The base is the floor of a square steriliser cabinet: it ties the front and rear panels together and passes the machine's weight to four swivel castors, up to 450 N at one of them on an uneven floor. Measured from the centre of its underside, x to the right and y to the rear, the panels' inner faces stand at x and y = ±229 mm; at y = ±157 a pair of panel lips, 2.8 mm thick together, reaches in to x = ±218 over the full height; the castors take M6 screws on a pattern of 52 (x) by 35 (y) round x = ±170, y = ±197.5; and the removable side panels need M4 threads in the faces at x = ±229, at y = ±142 and 13 mm up. Condensate and ethanol drip on it, 2,000 are needed a year, and no dedicated tools will be paid for.

The floor has to be stiff at its edges, give threads in its sides and stand wet, without a die of its own. I fold a tray from 2.5 mm stainless 304, 458 mm square outside, with walls 25 mm high on all four sides. The corners stay open, so the four folds don't run into each other.

A turret punch makes all openings in the flat blank with stock tools. Sixteen 6.6 mm holes take the castor screws. The outermost lie 215 mm from the middle, which leaves 3 mm between an M6 nut's corner and the start of the bend. Four notches, 6 mm wide and 12 mm deep, clear the panel lips by 1 mm at their tips.

For the side screws, 2.5 mm of wall would hold only three and a half turns of M4. The punch draws a collar 1 mm further inward, which makes five turns and saves four weld nuts.

The model, in FreeCAD:

```python
"""Base."""

import math

import FreeCAD as App
import Part
from FreeCAD import Vector

WIDTH = 460
FLOOR_Z = 70
HALF = WIDTH / 2
SKIN = 1
BASE_T = 2.5
INSIDE = HALF - SKIN
SEAM_Y = 157
TRAY_H, NOTCH_W, NOTCH_DEPTH = 25, 6, 12
SIDE_SCREW_Y, SIDE_SCREW_Z = 142, 83
COLLAR_H = 1  # drawn behind the side screws
CASTOR_SPAN = (340, 395)  # stretched from front to back, to stand at 10 degrees with the lid open
CASTOR_HOLES = (52, 35)
Z = Vector(0, 0, 1)


def grid(dx, dy, x=0, y=0):
    """The four corners of a rectangle about x, y."""
    return [(x + i * dx / 2, y + j * dy / 2) for i in (-1, 1) for j in (-1, 1)]


def folded(side, height, t):
    """The section of a sheet, bent up at both ends at an inner radius of one thickness."""
    outer = side / 2
    inner = outer - t
    bend = outer - 2 * t  # the bends' centres, at a height of 2 * t

    def line(x1, z1, x2, z2):
        return Part.LineSegment(Vector(x1, 0, z1), Vector(x2, 0, z2)).toShape()

    def arc(sign, r):
        k = r * math.sqrt(0.5)
        return Part.Arc(
            Vector(sign * (bend + r), 0, 2 * t),
            Vector(sign * (bend + k), 0, 2 * t - k),
            Vector(sign * bend, 0, 2 * t - r),
        ).toShape()

    edges = [
        line(-outer, height, -outer, 2 * t),
        arc(-1, 2 * t),
        line(-bend, 0, bend, 0),
        arc(1, 2 * t),
        line(outer, 2 * t, outer, height),
        line(outer, height, inner, height),
        line(inner, height, inner, 2 * t),
        arc(1, t),
        line(bend, t, -bend, t),
        arc(-1, t),
        line(-inner, 2 * t, -inner, height),
        line(-inner, height, -outer, height),
    ]
    return Part.Face(Part.Wire(edges))


def tray(side, height, t):
    reach = side / 2 - 2.5 * t
    section = folded(side, height, t).translated(Vector(0, -reach, 0))
    sheet = section.extrude(Vector(0, 2 * reach, 0))
    return sheet.fuse(sheet.rotated(Vector(0, 0, 0), Z, 90)).removeSplitter()


def frame_tray(t):
    """A tray inside the panels, notched for their lips."""
    notches = [
        Part.makeBox(2 * NOTCH_DEPTH, NOTCH_W, TRAY_H, Vector(x - NOTCH_DEPTH, y - NOTCH_W / 2, 0))
        for x, y in grid(2 * INSIDE, 2 * SEAM_Y)
    ]
    return tray(2 * INSIDE, TRAY_H, t).cut(notches)


CASTORS = grid(*CASTOR_SPAN)
CASTOR_SCREWS = [p for c in CASTORS for p in grid(*CASTOR_HOLES, *c)]

part = frame_tray(BASE_T)
part = part.cut([Part.makeCylinder(6.6 / 2, 3 * BASE_T, Vector(x, y, -BASE_T)) for x, y in CASTOR_SCREWS])

collars, threads = [], []
for x, y in grid(2 * INSIDE, 2 * SIDE_SCREW_Y):
    origin, inward = Vector(x, y, SIDE_SCREW_Z - FLOOR_Z), Vector(-x, 0, 0)
    # drawn collar, tapped M4
    collars.append(Part.makeCylinder((4 + BASE_T) / 2, BASE_T + COLLAR_H, origin, inward))
    threads.append(Part.makeCylinder(4 / 2, BASE_T + COLLAR_H, origin, inward))
part = part.fuse(collars).removeSplitter().cut(threads)

result = part
Part.show(result)
```
